Between a robot arm and its cabinet stands a short post. This is its middle piece. Datum: the post's axis, and the top of the plate below; x is forward.

- Stainless plates lie below and above it, 90 mm apart.
- The lower plate's M8 screws stand at (±65, ±45) and (±45, ±65), with heads 13 mm across that must stay free.
- The arm's cable enters from the front through an M25 × 1.5 conduit fitting at y 12, height 24.
- Fingers must reach the cable's plugs from the side facing +y: an opening of at least 65 × 60 mm, centred at height 45.
- A cover closes it, with M4 screws ±34 mm across and ±33 mm up and down from that centre.
- A sudden stop bends the post with 605 N m.
- Wiped with disinfectant; 100 a year.

Square tube gives flat faces for the fitting and the cover, so I saw stock 304 tube to 90 mm and weld it between the plates. At 100 mm across, its wall stands 8.5 mm clear of the screw heads, which leaves room for a weld.

The hand opening is 72 × 66 mm. Its corners are rounded to 20 mm, which keeps about 5 mm of metal between the edge and each M4 thread.

The weakest section runs through that opening and the fitting's hole. With a 5 mm wall, 605 N m gives about 25 MPa there, so the post is stiff rather than merely strong enough. The wall also carries the threads directly: M4 for the cover, and three turns of M25 × 1.5 for the fitting. Opening and holes are milled; the threads are cut after welding, so heat and spatter cannot spoil them.

CAD program (CadQuery, mm):

```python
"""Post tube."""

import cadquery as cq

POST = 100
POST_WALL = 5
POST_CORNER = 10
POST_LENGTH = 90
POST_GLAND = (12, 24)  # beside the middle, above the foot plate
HAND_HOLE, HAND_COVER = (72, 66, 20), (80, 78)  # in the side facing +y, to reach the cable's plugs
HAND_SCREWS = [(i * (HAND_COVER[0] / 2 - 6), j * (HAND_COVER[1] / 2 - 6)) for i in (-1, 1) for j in (-1, 1)]
FITTING_THREAD = 25


def box_tube(size, wall, corner, length):
    inner = size - 2 * wall
    bore = cq.Workplane("XY").rect(inner, inner).extrude(length).edges("|Z").fillet(corner - wall)
    return cq.Workplane("XY").rect(size, size).extrude(length).edges("|Z").fillet(corner).cut(bore)


POST_SIDE = cq.Plane((POST / 2, *POST_GLAND), (0, 1, 0), (1, 0, 0))
POST_BACK = cq.Plane((0, POST / 2, POST_LENGTH / 2), (-1, 0, 0), (0, 1, 0))

gland = cq.Workplane(POST_SIDE).circle(FITTING_THREAD / 2).extrude(-POST_WALL)
hand_hole = cq.Workplane(POST_BACK).rect(*HAND_HOLE[:2]).extrude(-POST_WALL).edges("|Y").fillet(HAND_HOLE[2])
screws = cq.Workplane(POST_BACK).pushPoints(HAND_SCREWS).circle(4 / 2).extrude(-POST_WALL)

tube = box_tube(POST, POST_WALL, POST_CORNER, POST_LENGTH).cut(gland).cut(hand_hole).cut(screws)

result = tube
```
